Finished steel caps, 16 mm across and 8 mm high, are pushed off the rim of a turning dial at 200 mm/s and must fall into a bin below the table. Heights are from the table's top. The dial's rim has a radius of 160 mm and its underside is at 132; the caps leave at 148. The chute's axis stands 181 mm from the dial's, in a table slot of 52 × 102 mm with the short side radial. The bin's rim is at -170. A separate tab of 3 mm stainless sheet, welded to the chute's far wall, rests on the table and is held there by two M5 screws. The dial must turn freely over the chute, and no cap may fly past it. Each machine has two, so 80 are made a year.

One end has to duck under the dial while the far side stands high enough to stop a cap. A slanted cut across a rectangular tube does both.

I saw 304 box tube, 50 × 100 × 1.5 mm, at 30°. The near wall, the only one under the dial's rim, ends about 128 mm above the table, which leaves 3.5 mm below the dial. The far wall rises to 156, level with the top of a leaving cap.

The lower end is square, at -150, and stops 20 mm over the bin. The tube has 1 mm of room in its slot. Stainless steel stands the knocks of the caps without paint that could chip into the product. Stock tube needs only two saw cuts before the tab is welded on.

The model, in FreeCAD:

```python
"""Chute."""

import FreeCAD as App
import Part
from FreeCAD import Vector

TABLE_TOP = 800
CHUTE = (50, 100, 1.5, 3)
CHUTE_LOW = 650
CHUTE_TOP = 942
CHUTE_MITRE = 30


def rounded_box(across, wide, height, r):
    box = Part.makeBox(across, wide, height, Vector(-across / 2, -wide / 2, CHUTE_LOW - TABLE_TOP))
    uprights = [e for e in box.Edges if e.BoundBox.ZLength > height / 2]
    return box.makeFillet(r, uprights)


def make_chute():
    across, wide, thickness, r = CHUTE
    height = CHUTE_TOP - CHUTE_LOW + across
    outer = rounded_box(across, wide, height, r)
    inner = rounded_box(across - 2 * thickness, wide - 2 * thickness, height, r - thickness)
    chute = outer.cut(inner)

    mitre = App.Placement(
        Vector(0, 0, CHUTE_TOP - TABLE_TOP),
        App.Rotation(Vector(0, 1, 0), -CHUTE_MITRE),
    )
    size = 4 * wide
    waste = Part.makeBox(size, size, size, Vector(-size / 2, -size / 2, 0))
    return chute.cut(waste.transformed(mitre.toMatrix()))


result = make_chute()
Part.show(result)
```
